The left side of a robot's bumper needs a guide, a stop and a seat for its switch.

Datum: the floor under the drive axle's middle; x to the left, front −y. It hangs under a steel shelf, z 85, with M4 nuts at x 144, y −146 and −116. An 8 mm pin along y at x 161, z 65 slides through it. The pin is fixed in a bar whose face rests at y −188; its head sits at y −108 and holds the bumper out. The bar moves 12 mm back, then must be stopped. A 14.5 mm spring round the pin works from the bar's face to y −147.

The switch snaps into a 2 mm panel, 11 × 15, on x 177.5, z 65, with its flange at y −172. A grommet hangs 2 mm below the shelf, 13 across, at x 176, y −131. A caster sweeps to x 137 at z 75 and x 143 at z 55, and the skin comes in to x 190.

Hits reach 300 N, as low as z 29, and off centre. 200 a year.

Pocket, slot, stop and switch panel in one piece would take several set-ups to mill, or a mould that 200 a year don't pay for. Printed PA12 makes them at once, and it slides on steel without grease.

A 20 mm wide block runs from y −176 to −108. Its nose is the stop after 12 mm, its tail holds the pin's head. A 16 mm pocket takes the spring and leaves 39 mm of bearing behind it. A hit at z 29 acts 36 mm below the pin. With friction of 0.2, the drag is 2 × 0.2 × 36 / 39 = 0.37 of the push, so it slides and doesn't jam.

The slot is 8.4 high but 11 wide, so a hit off centre can swing the bumper about the far pin.

An ear 8 mm thick takes the two screws. A 2 mm fin holds the switch, with a roof joining it to the block. A round recess 3 mm deep clears the grommet.

CAD program (FreeCAD, mm):

```python
"""Bumper guide."""

import FreeCAD as App
import Part
from FreeCAD import Vector

CLEAR = {3: 3.4, 4: 4.5, 5: 5.5, 6: 6.6}
SHELF_Z = 85
SMALL_GROMMET, BUMP_GROMMET_X, BUMP_GROMMET_Y = (11, 8, 13), 176, -131
BUMPER_TRAVEL = 12
GUIDE_X = 161
GUIDE_Z = 65
GUIDE_L = 80
GUIDE_SLOT = (11, 8.4)
GUIDE_W = 20
BAR_Y = -188
RETURN_OD = 14.5
RETURN_L = 41
RETURN_POCKET = RETURN_OD + 1.5
SWITCH_X = 177.5
SWITCH = (11, 15, 30)
SWITCH_PANEL = 2
PLUNGER_OUT = 16
GUIDE_SCREW_X, GUIDE_SCREW_YS, GUIDE_EAR = 144, (-146, -116), 8

DOWN = Vector(0, 0, -1)
BACK = Vector(0, 1, 0)


def make_slot(width, height, length):
    """A slot along x, from the bar towards the back."""
    r = height / 2
    x1, x2 = GUIDE_X - width / 2 + r, GUIDE_X + width / 2 - r
    low, high = GUIDE_Z - r, GUIDE_Z + r
    a, b = Vector(x1, BAR_Y, low), Vector(x2, BAR_Y, low)
    c, d = Vector(x2, BAR_Y, high), Vector(x1, BAR_Y, high)
    wire = Part.Wire([
        Part.LineSegment(a, b).toShape(),
        Part.Arc(b, Vector(x2 + r, BAR_Y, GUIDE_Z), c).toShape(),
        Part.LineSegment(c, d).toShape(),
        Part.Arc(d, Vector(x1 - r, BAR_Y, GUIDE_Z), a).toShape(),
    ])
    return Part.Face(wire).extrude(BACK * length)


def make_bumper_guide():
    """The left one. Its pin bears over 39 behind the spring's pocket, so a hit at the hem doesn't cock it; the slot is wide, so that a hit off centre
    swings the bumper about the far pin. Its nose is the stop, and its fin holds the switch."""
    nose, tail, fin = BAR_Y + BUMPER_TRAVEL, BAR_Y + GUIDE_L, BAR_Y + PLUNGER_OUT
    fin_x, roof = SWITCH_X + SWITCH[0] / 2 + 2.5, fin + SWITCH[2]
    height = SHELF_Z - GUIDE_Z + GUIDE_W / 2
    body = Part.makeBox(GUIDE_W, tail - nose, height, Vector(GUIDE_X - GUIDE_W / 2, nose, SHELF_Z - height))

    # the ear with the screws, and the roof over the switch
    ear_x, ear_y = GUIDE_SCREW_X - 6, GUIDE_SCREW_YS[0] - 6
    outline = [(ear_x, tail), (ear_x, ear_y), (GUIDE_X, ear_y), (GUIDE_X, fin), (fin_x, fin), (fin_x, roof), (GUIDE_X, roof), (GUIDE_X, tail)]
    points = [Vector(x, y, SHELF_Z) for x, y in outline]
    ear = Part.Face(Part.makePolygon(points + points[:1])).extrude(DOWN * GUIDE_EAR)

    panel = Part.makeBox(fin_x - GUIDE_X, SWITCH_PANEL, height, Vector(GUIDE_X, fin, SHELF_Z - height))
    guide = body.multiFuse([ear, panel]).removeSplitter()

    cuts = [
        # room for the grommet of the switch's lead
        Part.makeCylinder(SMALL_GROMMET[2] / 2 + 1, 3, Vector(BUMP_GROMMET_X, BUMP_GROMMET_Y, SHELF_Z), DOWN),
        make_slot(*GUIDE_SLOT, GUIDE_L),
        Part.makeCylinder(RETURN_POCKET / 2, RETURN_L, Vector(GUIDE_X, BAR_Y, GUIDE_Z), BACK),
    ]
    switch_w, switch_h = SWITCH[0] + 0.4, SWITCH[1] + 0.4
    cuts.append(Part.makeBox(switch_w, SWITCH_PANEL, switch_h, Vector(SWITCH_X - switch_w / 2, fin, GUIDE_Z - switch_h / 2)))
    for y in GUIDE_SCREW_YS:
        cuts.append(Part.makeCylinder(CLEAR[4] / 2, GUIDE_EAR, Vector(GUIDE_SCREW_X, y, SHELF_Z), DOWN))
    for tool in cuts:
        guide = guide.cut(tool)
    return guide.removeSplitter()


result = make_bumper_guide()
Part.show(result)
```
